This part turns a wafer lift by ±2.6° on top of a roller bearing. Datum: the bearing's axis, z = 0 at the hub's top face; y points to the rear.

- Hub: 78 mm across, four M4 threads at radius 28, on the diagonals.
- Three 8 mm guide posts with M6 ends stand upright at (±88, -5) and (0, -42). They need an exact seat. The lift's bushes, 15 mm across, slide down them to z = 10, where this part must stop them.
- A nut flange, 34 mm across, comes down the axis to z = 8.
- The lift table comes down to z = 14. A fixed ring below ends at z = -1.
- A micrometer bears on an anvil 16 mm wide that stands at radius 121 to 167, 45° to the front left. The anvil has M4 threads at radius 149 and 161. A 20 N spring opposes it.
- A sensor 10 mm wide and 6 mm high lies at y = 23 to 50, its top at z = 12, its lead to the rear. Two M2.5 screws hold it from above, at x = 0, y = 36.5 and 44.5.
- The lift's thrust goes into the hub. 40 a year.

Between hub and lift table there are 14 mm. I use 10 mm of 6061 plate, which leaves 4 mm of air under the table and stops the bushes at z = 10. The thickness suits the posts: each gets a seat of 8.02 mm, 3.5 mm deep, that sets its position, and M6 thread below it. The seats are cut from the top in one set-up, so the posts stand parallel.

The outline follows the loads: a body 200 mm wide for the posts, and one arm 20 mm wide that runs out to radius 167 under the anvil. Spring and micrometer push against each other on that arm, so it is hardly bent.

A 36 mm hole lets the nut's flange sink 2 mm into the plate. The sensor lies in a pocket 4 mm deep, open at the rear edge for its lead. Hub screws are sunk 5 mm from above and the anvil's screws 5 mm from below, so no head stands out.

CAD program (CadQuery, mm):

```python
"""Rotation plate.

It is drawn about the bearing's axis. The last line moves it, so that this axis stands at x = 13, y = 38; z = 0 stays at the hub's top face.
"""

import math
import cadquery as cq

PRESS = 0.02  # play of the posts in their seats
BUSH_8 = (8, 15, 45)
POST_PILOT = 3.5
SENSOR_X = (-4.5, 22.5)  # flat sensor; it looks up from over its origin
SENSOR_W = 10
SENSOR_HOLES = (9, 17)
SENSOR_DEPTH = 4  # from the plate's top to the floor of the sensor's recess
X0, X1 = -126, 100
Y0, Y1 = -126, 50
PLATE_T = 10
ARM_ANGLE = 45
ARM_RADIUS = 155
ARM_W = 20
ANVIL_W = 24
FEED_NUT_FLANGE = 34
LIFT_POSTS = [(-88, -5), (88, -5), (0, -42)]
M4_CLEARANCE, M4_COUNTERBORE, M4_SINK = 4.5, 8, 5


def on_arm(x, y=0):
    """A point of the rotation arm, which lies along its -x."""
    a = math.radians(ARM_ANGLE)
    return x * math.cos(a) - y * math.sin(a), x * math.sin(a) + y * math.cos(a)


tip = [on_arm(-ARM_RADIUS - ANVIL_W / 2, y) for y in (ARM_W / 2, -ARM_W / 2)]
flank = ARM_W / 2 / math.cos(math.radians(ARM_ANGLE))

# corners (x, y) or (x, y, radius)
corners = [
    (X1, -23, 8), (X1, 13, 8), (40, Y1, 20), (-40, Y1, 20), (-X1, 13, 8), (-X1, -23, 8),
    (-23 - flank, -23, 6), *tip, (flank - 56, -56, 8), (25, -56, 10),
]
plate = cq.Workplane("XY").polyline([c[:2] for c in corners]).close().extrude(PLATE_T)
for x, y, radius in (c for c in corners if len(c) > 2):
    plate = plate.edges(cq.selectors.NearestToPointSelector((x, y, PLATE_T / 2))).fillet(radius)

# feed nut, lift posts and the screws into the hub
plate = (
    plate.faces(">Z").workplane(origin=(0, 0, 0))
    .hole(FEED_NUT_FLANGE + 2)
    .pushPoints(LIFT_POSTS).cboreHole(6, BUSH_8[0] + PRESS, POST_PILOT)
    .polarArray(28, 45, 360, 4).cboreHole(M4_CLEARANCE, M4_COUNTERBORE, M4_SINK)
)

# a recess that is open toward the sensor's lead, and the two threads through its floor
sensor_y = Y1 - SENSOR_X[1]
recess = (
    cq.Workplane("XY")
    .box(SENSOR_W + 1, SENSOR_X[1] - SENSOR_X[0] + 8.5, 6, centered=(True, False, False))
    .edges("|Z").fillet(3.5)
    .translate((0, sensor_y + SENSOR_X[0] - 2.5, PLATE_T - SENSOR_DEPTH))
)
plate = (
    plate.cut(recess)
    .faces(">Z").workplane(origin=(0, 0, 0))
    .pushPoints([(0, sensor_y + y) for y in SENSOR_HOLES]).hole(2.5)
)

# anvil screws, their heads sunk from below
anvil_screws = [on_arm(-ARM_RADIUS + x) for x in (-6, 6)]
plate = (
    plate.copyWorkplane(cq.Workplane("XY"))
    .pushPoints(anvil_screws).circle(M4_CLEARANCE / 2).cutThruAll()
    .copyWorkplane(cq.Workplane("XY"))
    .pushPoints(anvil_screws).circle(M4_COUNTERBORE / 2).cutBlind(M4_SINK)
)

result = plate.translate((-(X0 + X1) / 2, -(Y0 + Y1) / 2, 0))
```
